This fixed housing holds a locking drawer in a 19-inch rack, by the front posts only. Measure from its front face, lower edge and centreline. Rack screws (M6) sit 232.55 mm either side, 37.7 and 183.75 mm up; the panel is 482.6 × 221.45 mm, with 450 mm between posts and 430 mm of depth. Two ball slides, 356 long, 45 high and 12.7 mm thick, seat 435 mm apart, centred 24 mm up and starting 23 mm back; their M4 screws, 60 and 348 mm back, need 1 mm of adjustment each way and end 6.8 mm outside the seats. The drawer's top passes 211 mm up. A central latch nose, 22 mm wide, rises to 217.45 mm, 2.5 mm back, and must catch; so must a lock cam 54 mm right, rising to 218.5 mm, 3.9 mm back. A 1 mm back panel, 429 × 212 mm, closes the rear. The open drawer puts 42 N m on the mounting, plus 72 N m when pushed from the side. 3,000 a year.

All the load leaves through the ears, so they set the gauge. 42 N m over rows 146 mm apart is 145 N per upper screw, 13.6 mm out from the side. With 50 mm of ear working, 1.5 mm sheet sees 105 MPa; 1 mm would see 236 MPa and yield. The push from the side adds to this; I expect a slight local set beside an upper screw, to be tested. I use 1.5 mm S235, laser-cut, folded and powder coated, with no press tools at this volume.

One sheet gives top, sides and ears. The sides turn in 12.5 mm at the bottom as ledges that the slides lie on. An 8 mm lip, folded down from the top, ends 213.45 mm up: 2.45 mm above the passing drawer, yet lapped 4 mm by the nose and 5 mm by the cam. It is 428 mm long, so it serves both.

Flanges 22 mm wide at the rear take the welded back, with four 3.2 mm holes for locating pins. The slide holes are slots, 6.5 × 4.5 mm, for the adjustment.

The model, in CadQuery:

```python
"""Sleeve."""

import math

import cadquery as cq

SIDES = (-1, 1)
PANEL_W, PANEL_H = 482.6, 221.45  # EIA-310 panel, 5U
RACK_SLOTS = (465.1, 146.05)  # EIA-310 hole centres, across and up
RACK_SLOT = (10.5, 7)  # for M6 or 10-32
SLEEVE_T, SLEEVE_W, SLEEVE_D = 1.5, 438, 387
LIP_W, LIP_H = 428, 8  # the front lip is the keeper of latch and lock
RETURN_W = 12.5  # folded in as a ledge for the slides
BACK_LAP = 22
BACK_LIP_W = SLEEVE_W - 2 * (BACK_LAP + SLEEVE_T)  # the top's flange, between those of the sides
PIN_HOLE, PINS_APART = 3.2, (412, 160)  # pins through back and flanges set the sleeve's width for welding
TOP_SLOT, TOP_SLOTS_APART, TOP_SLOT_Y = (10, 5), 384, 368
CORNER_R = 1
CABINET_RAIL_H = 45
SLIDE_Y = 23  # front end of the cabinet rails
SLIDE_Z = SLEEVE_T + CABINET_RAIL_H / 2
CABINET_HOLES = (37, 165, 325)
CABINET_SCREWS = CABINET_HOLES[::2]
M4_HOLE = 4.5
SLIDE_SLOT = (M4_HOLE + 2, M4_HOLE)  # under the sleeve's nuts; they set the shut drawer's depth


def folded(plane, t, corner, end, inside=1):
    """Section of a sheet bent once, from its outer corner to the ends of both legs; the inside radius is in thicknesses."""
    (x, y), (x_end, y_end) = corner, end
    i, j = math.copysign(1, x_end - x), math.copysign(1, y_end - y)
    r_in, r_out = inside * t, (inside + 1) * t
    k = 1 - math.sqrt(0.5)
    return (
        plane.moveTo(x_end, y)
        .lineTo(x + i * r_out, y)
        .threePointArc((x + i * r_out * k, y + j * r_out * k), (x, y + j * r_out))
        .lineTo(x, y_end)
        .lineTo(x + i * t, y_end)
        .lineTo(x + i * t, y + j * r_out)
        .threePointArc((x + i * (t + r_in * k), y + j * (t + r_in * k)), (x + i * r_out, y + j * t))
        .lineTo(x_end, y + j * t)
        .close()
    )


def right_ear():
    """The flat of the right rack ear."""
    left, right = SLEEVE_W / 2 + SLEEVE_T, PANEL_W / 2
    slots = (
        cq.Workplane("XZ")
        .pushPoints([(RACK_SLOTS[0] / 2, (PANEL_H + s * RACK_SLOTS[1]) / 2) for s in SIDES])
        .slot2D(*RACK_SLOT)
        .extrude(-SLEEVE_T)
    )
    return (
        cq.Workplane("XZ", origin=((left + right) / 2, 0, PANEL_H / 2))
        .rect(right - left, PANEL_H)
        .extrude(-SLEEVE_T)
        .edges("|Y and >X")
        .fillet(CORNER_R)
        .cut(slots)
    )


t = SLEEVE_T
inner = SLEEVE_W / 2 - RETURN_W

# top, sides and returns
wrap = cq.Workplane("XZ", origin=(0, 2 * t, PANEL_H / 2))
length = SLEEVE_D - 4 * t
sleeve = (
    wrap.rect(SLEEVE_W, PANEL_H)
    .extrude(-length)
    .edges("|Y")
    .fillet(2 * t)
    .cut(
        cq.Workplane("XZ", origin=(0, 2 * t, PANEL_H / 2))
        .rect(SLEEVE_W - 2 * t, PANEL_H - 2 * t)
        .extrude(-length)
        .edges("|Y")
        .fillet(t)
    )
    .cut(cq.Workplane("XZ", origin=(0, 2 * t, 0)).rect(2 * inner, 4 * t).extrude(-length))
)

# the ears' bends and the rear flanges, relieved at both ends
bend = folded(
    cq.Workplane("XY", origin=(0, 0, 3 * t)), t, (SLEEVE_W / 2 - t, 0), (SLEEVE_W / 2 + 2 * t, 3 * t)
).extrude(PANEL_H - 6 * t)
flange = folded(
    cq.Workplane("XY", origin=(0, 0, 3 * t)),
    t,
    (SLEEVE_W / 2, SLEEVE_D),
    (SLEEVE_W / 2 - BACK_LAP, SLEEVE_D - 3 * t),
).extrude(PANEL_H - 6 * t)
for part in (bend, flange, right_ear()):
    sleeve = sleeve.union(part).union(part.mirror("YZ"))

# lip
sleeve = sleeve.union(
    folded(cq.Workplane("YZ"), t, (0, PANEL_H), (3 * t, PANEL_H - LIP_H)).extrude(LIP_W / 2, both=True)
)

# rear flange of the top
sleeve = sleeve.union(
    folded(
        cq.Workplane("YZ"), t, (SLEEVE_D, PANEL_H), (SLEEVE_D - 3 * t, PANEL_H - BACK_LAP)
    ).extrude(BACK_LIP_W / 2, both=True)
)

top_slots = (
    cq.Workplane("XY", origin=(0, 0, PANEL_H))
    .pushPoints([(s * TOP_SLOTS_APART / 2, TOP_SLOT_Y) for s in SIDES])
    .slot2D(*TOP_SLOT, angle=90)
    .extrude(-t)
)
slide_slots = (
    cq.Workplane("YZ")
    .pushPoints([(SLIDE_Y + y, SLIDE_Z) for y in CABINET_SCREWS])
    .slot2D(*SLIDE_SLOT)
    .extrude(SLEEVE_W, both=True)
)
# holes that the sleeve's rear flanges share with its back
pin_holes = (
    cq.Workplane("XZ", origin=(0, SLEEVE_D, PANEL_H / 2))
    .rarray(*PINS_APART, 2, 2)
    .circle(PIN_HOLE / 2)
    .extrude(t)
)

result = sleeve.cut(top_slots).cut(slide_slots).cut(pin_holes)
```
